Body of a wafer pod's door, 20,000 a year. Datum: centre of the front face; depths run inward, x is positive to the right seen from inside.

- **Port (SEMI E62):** face 365 × 307 mm; 9 mm pins enter 12 mm at (70, 105) and (−70, −105).
- **Latches:** cams with 15.4 mm bores at x ±129, hubs to depth 18.8, 3 mm wide stop lugs reaching 15.5 mm, quarter turn. Bolts 24 mm wide leave top and bottom there, between depths 10.6 and 18.8. Leaf springs need 4 mm pins at (±172.25, ±40).
- **Covers:** two, 2.5 mm thick, flush in front; 4.2 × 13 mm tapping screws, seated at depth 4 in cups that rest on their bosses at depth 7, at (±35, ±143.7), (±100, ±48), (±160, ±55), (±162, ±125); those at (±100, ±48) also reach 2 mm down round their bosses, with 8.75 mm sockets.
- **Gasket:** foot 4 × 2 mm on a 352 × 294 mm line; sealing ledge at depth 26, 4 mm gap.
- **Wafers:** reach depth 19.2 in the middle with the door shut. Their retainer strip, 10 × 3 mm, starts at depth 14, has 5 mm wide holes at heights ±25 and ±105, and pushes outward with 62 N.

Dissipative; washed at 70 °C.

Latches need depth from the front, and wafers with their retainer need depth from behind, so the two cannot overlap. The door is a 22 mm deep tray with a hollow plateau, 168 × 274 mm, in its middle. Wafers reach in from behind, and the latches lie on either side on a 3 mm floor.

Carbon-filled polycarbonate gives stiffness and dissipates charge. The tray parts at its front face, with two slides for the bolt slots.

The retainer's 62 N bows the middle outward, so seven ribs cross the plateau and its face is set back 0.25 mm. The remaining bow needs a test. Four split prongs take the retainer by a snap, which keeps screws away from wafers. Their eight barbs, 0.25 mm deep with square backs, would lock in the tool, so it needs a lifter at each barb besides the two slides.

One pin gets a round 9.2 mm hole and the other a slot, so spacing errors cannot jam the port; both have lead-ins, 1 mm a side on the hole and 0.8 mm on the slot. Pivots, cam stops, spring pins, bolt guides and screw bosses all rise from the floor and draw with the tool. Two low walls form the gasket's groove.

CAD program (FreeCAD, mm):

```python
"""Door, lying on its inner face: the origin is that face's centre, z runs to the front face at 22, and y runs down."""

import math
import FreeCAD as App
import Part
from FreeCAD import Vector

DRAFT = 1
SLOPE = math.tan(math.radians(DRAFT))
PLAY = 0.2


def both(*places):
    """These places, and their mirror images across x = 0."""
    return [(side * x, y) for x, y in places for side in (1, -1)]


DOOR_W = 365
DOOR_H = 307
KEY_X = 129
KEY_TURN = 90
REGISTER, REGISTER_D, REGISTER_DEEP, LEAD = (70, -105), 9.2, 12, 1
PILOT_D = 3.6
BOSS_D = 10
DIMPLE_D = 16
DIMPLE_FLAT = 10
DIMPLE_DEEP = 0.8
DOOR_T, DOOR_WALL, DOOR_R, PLATEAU, COVER_T = 22, 3, 24, (84, 137), 2.5
PLATEAU_TOP = DOOR_T - 0.25  # set back, since the retainer of a full pod bows it out
SEAL = (176, 147, 17.5)
SEAL_FOOT = (4, 2)
CAM_Z = 10
PIVOT_D = 15
CAM_LUG = (15.5, 1.5)
ARM_W, ARM_H, ARM_Z, ARM_GUIDE = 24, 6.5, DOOR_WALL + PLAY, (46, 146)
ROLLER_D = 8
AXLE_Z = ROLLER_D / 2 + PLAY
BOLT_TOP = ARM_Z + AXLE_Z + ROLLER_D / 2
COVER_SEATS_X = (6, 70)
STOP_T = 4
DETENT_X = 43.25
DETENT_Y = 40
DETENT_H = 11
DETENT_PIN = 4
COVER_SCREWS, COVER_JOINT = [(x, way * y) for x, y in ((35, 143.7), (100, 48), (160, 55), (162, 125)) for way in (1, -1)], 15
DOOR_RIBS_Y, DOOR_RIB_Z, PRONGS_Y, PRONG, PRONG_BARB = range(-120, 121, 40), 8, (-105, -25, 25, 105), (5, 4), 0.25
SPINE_W = 10
SPINE_Z = 5


def posts(places, d, start, end, draft=DRAFT):
    """Round bosses or cored holes: d across at start, narrowing toward end."""
    high = abs(end - start)
    tip = d / 2 - high * math.tan(math.radians(draft))
    return [Part.makeCone(d / 2, tip, high, Vector(x, y, start), Vector(0, 0, 1 if end > start else -1)) for x, y in places]


def holes(places, d, start, end):
    return [Part.makeCylinder(d / 2, start - end, Vector(x, y, end)) for x, y in places]


def pads(outlines, start, end, draft=DRAFT):
    """Pads or pockets: these outlines at start, narrowing toward end."""
    high = abs(end - start)
    inset = high * math.tan(math.radians(draft))
    turn = App.Rotation(Vector(1, 0, 0), 90 if end > start else -90)
    solids = []
    for x0, x1, y0, y1 in outlines:
        x, y = (x1 - x0) / 2, (y1 - y0) / 2
        pad = Part.makeWedge(-x, 0, -y, inset - y, inset - x, x, high, y, y - inset, x - inset)
        pad.Placement = App.Placement(Vector((x0 + x1) / 2, (y0 + y1) / 2, start), turn)
        solids.append(pad)
    return solids


def around(places, w, h):
    return [(x - w / 2, x + w / 2, y - h / 2, y + h / 2) for x, y in places]


def rounded(w, h, r, z):
    """The outline of a rectangle with round corners."""
    x, y = w / 2 - r, h / 2 - r
    corners = ((x, y), (-x, y), (-x, -y), (x, -y))
    arcs = [Part.makeCircle(r, Vector(cx, cy, z), Vector(0, 0, 1), 90 * i, 90 * i + 90) for i, (cx, cy) in enumerate(corners)]
    edges = []
    for arc, following in zip(arcs, arcs[1:] + arcs[:1]):
        edges += [arc, Part.makeLine(arc.Vertexes[-1].Point, following.Vertexes[0].Point)]
    return Part.Wire(edges)


def block(w, h, r, start, end):
    """A block with round corners: w by h at start, narrowing toward end."""
    inset = abs(end - start) * SLOPE
    return Part.makeLoft([rounded(w, h, r, start), rounded(w - 2 * inset, h - 2 * inset, r - inset, end)], True, True)


def slot(length, d, z):
    """The outline of a slot along x, with length between the centres of its ends."""
    x, r = length / 2, d / 2
    return Part.Wire([
        Part.LineSegment(Vector(-x, -r, z), Vector(x, -r, z)).toShape(),
        Part.Arc(Vector(x, -r, z), Vector(x + r, 0, z), Vector(x, r, z)).toShape(),
        Part.LineSegment(Vector(x, r, z), Vector(-x, r, z)).toShape(),
        Part.Arc(Vector(-x, r, z), Vector(-x - r, 0, z), Vector(-x, -r, z)).toShape(),
    ])


def make_door():
    # A tray for the latches round a hollow plateau, into which the wafers reach
    under, skin = DOOR_T - COVER_T, PLATEAU_TOP - DOOR_WALL
    w, h, r = SEAL
    door = block(DOOR_W, DOOR_H, DOOR_R, DOOR_T, 0)
    door = door.cut(block(DOOR_W - 2 * DOOR_WALL + 0.6, DOOR_H - 2 * DOOR_WALL + 0.6, DOOR_R - DOOR_WALL + 0.3, DOOR_T, DOOR_WALL))
    door = door.fuse(block(2 * PLATEAU[0], 2 * PLATEAU[1], 8, DOOR_WALL, PLATEAU_TOP))
    door = door.cut(block(2 * (PLATEAU[0] - DOOR_WALL), 2 * (PLATEAU[1] - DOOR_WALL), 5, 0, skin))
    inside = [e for e in door.Edges if any(all(abs(v.Z - z) < 0.01 for v in e.Vertexes) for z in (DOOR_WALL, skin))]
    door = door.makeFillet(1, inside)
    added, removed = [], []

    # Two low walls make the gasket's groove
    foot = SEAL_FOOT[0] / 2
    for outer, inner in ((foot + 1.5, foot), (-foot, -foot - 1.5)):
        wall, hollow = [
            Part.Face(rounded(2 * (w + out), 2 * (h + out), r + out, 0)).extrude(Vector(0, 0, -SEAL_FOOT[1]))
            for out in (outer, inner)
        ]
        added += wall.cut(hollow).Solids

    # Ribs across the plateau carry the retainer, which snaps onto four split prongs
    added += pads(around([(0, y) for y in DOOR_RIBS_Y], 2 * PLATEAU[0] - DOOR_WALL, 2), skin, DOOR_RIB_Z)
    x, barb = PRONG[0] / 2, SPINE_Z - 0.05
    prong = [(x - 1.7, skin), (x + PRONG_BARB, skin), (x, DOOR_RIB_Z), (x, barb), (x + PRONG_BARB, barb), (x + PRONG_BARB, barb - 0.3), (x - 0.5, barb - 1.3), (x - 1.4, barb - 1.3)]
    for y in PRONGS_Y:
        spine = pads(around([(0, y)], SPINE_W, PRONG[1] + PLAY), skin, 0, draft=0.6)[0]
        for side in (1, -1):
            points = [Vector(side * px, y - PRONG[1], pz) for px, pz in prong]
            half = Part.Face(Part.makePolygon(points + points[:1])).extrude(Vector(0, 2 * PRONG[1], 0))
            added += half.common(spine).Solids

    # A hollow in which a sprue is cut off, under the face round it
    added += posts([(0, 0)], DIMPLE_D, skin, skin - DIMPLE_DEEP)
    removed.append(Part.makeCone(DIMPLE_FLAT / 2, DIMPLE_D / 2, DIMPLE_DEEP, Vector(0, 0, PLATEAU_TOP - DIMPLE_DEEP)))

    # A hole and a slot for the port's registration pins, each with a lead-in
    x, y = REGISTER
    added += posts([REGISTER], REGISTER_D + 5.5, PLATEAU_TOP - 1, PLATEAU_TOP - REGISTER_DEEP - 2.5)
    removed += holes([REGISTER], REGISTER_D, PLATEAU_TOP, PLATEAU_TOP - REGISTER_DEEP)
    removed += posts([REGISTER], REGISTER_D + 2 * LEAD, PLATEAU_TOP, PLATEAU_TOP - 2 * LEAD, draft=30)
    place = App.Placement(Vector(-x, -y, 0), App.Rotation(Vector(0, 0, 1), math.degrees(math.atan2(y, x))))
    for grow, start, deep, draft, solids in ((5.5, 1, REGISTER_DEEP + 2.5, DRAFT, added), (0.4, 0, REGISTER_DEEP, DRAFT, removed), (2 * LEAD, 0, 2 * LEAD, 30, removed)):
        d = REGISTER_D + grow
        end_d = d - 2 * (deep - start) * math.tan(math.radians(draft))
        pin_slot = Part.makeLoft([slot(3, d, PLATEAU_TOP - start), slot(3, end_d, PLATEAU_TOP - deep)], True, True)
        pin_slot.Placement = place
        solids.append(pin_slot)

    # Latch pivots, cam stops, detent pins, arm guides, bolt slots, and seats for the covers
    added += posts(both((KEY_X, 0)), PIVOT_D, DOOR_WALL, CAM_Z - PLAY)
    removed += posts(both((KEY_X, 0)), PIVOT_D - 4.5, CAM_Z, DOOR_WALL)
    near = CAM_LUG[1] - (CAM_Z - DOOR_WALL) * SLOPE
    for x, y in both((KEY_X, 0)):
        for half in (0, 180):
            for way in (1, -1):
                stop = pads([(PIVOT_D / 2 + 3.5, CAM_LUG[0] + 0.5, *sorted((way * near, way * (near + STOP_T))))], DOOR_WALL, CAM_Z - 1)[0]
                turned = App.Placement(Vector(x, y, 0), App.Rotation(Vector(0, 0, 1), half + way * KEY_TURN / 2))
                stop.Placement = turned * stop.Placement
                added.append(stop)
    added += posts(both(*((KEY_X + DETENT_X, way * DETENT_Y) for way in (1, -1))), DETENT_PIN, DOOR_WALL, ARM_Z + DETENT_H, draft=0.5)
    beside = ARM_W / 2 + PLAY + 1
    added += pads(around(both(*((KEY_X + side * beside, way * sum(ARM_GUIDE) / 2) for side in (1, -1) for way in (1, -1))), 2, ARM_GUIDE[1] - ARM_GUIDE[0]), DOOR_WALL, ARM_Z + ARM_H)
    removed += pads(around(both((KEY_X, DOOR_H / 2), (KEY_X, -DOOR_H / 2)), ARM_W + 2 * PLAY, 4 * DOOR_WALL), ARM_Z, BOLT_TOP + 2 * PLAY, draft=0)
    added += posts(both(*COVER_SCREWS), BOSS_D - 1, DOOR_WALL, COVER_JOINT)
    removed += holes(both(*COVER_SCREWS), PILOT_D, COVER_JOINT, DOOR_WALL)
    added += pads(around(both(*((x, way * (PLATEAU[1] + DOOR_H / 2 - DOOR_WALL) / 2) for x in COVER_SEATS_X for way in (1, -1))), 2, DOOR_H / 2 - PLATEAU[1]), DOOR_WALL, under)
    return door.multiFuse(added).cut(removed).removeSplitter()


result = make_door()
Part.show(result)
```
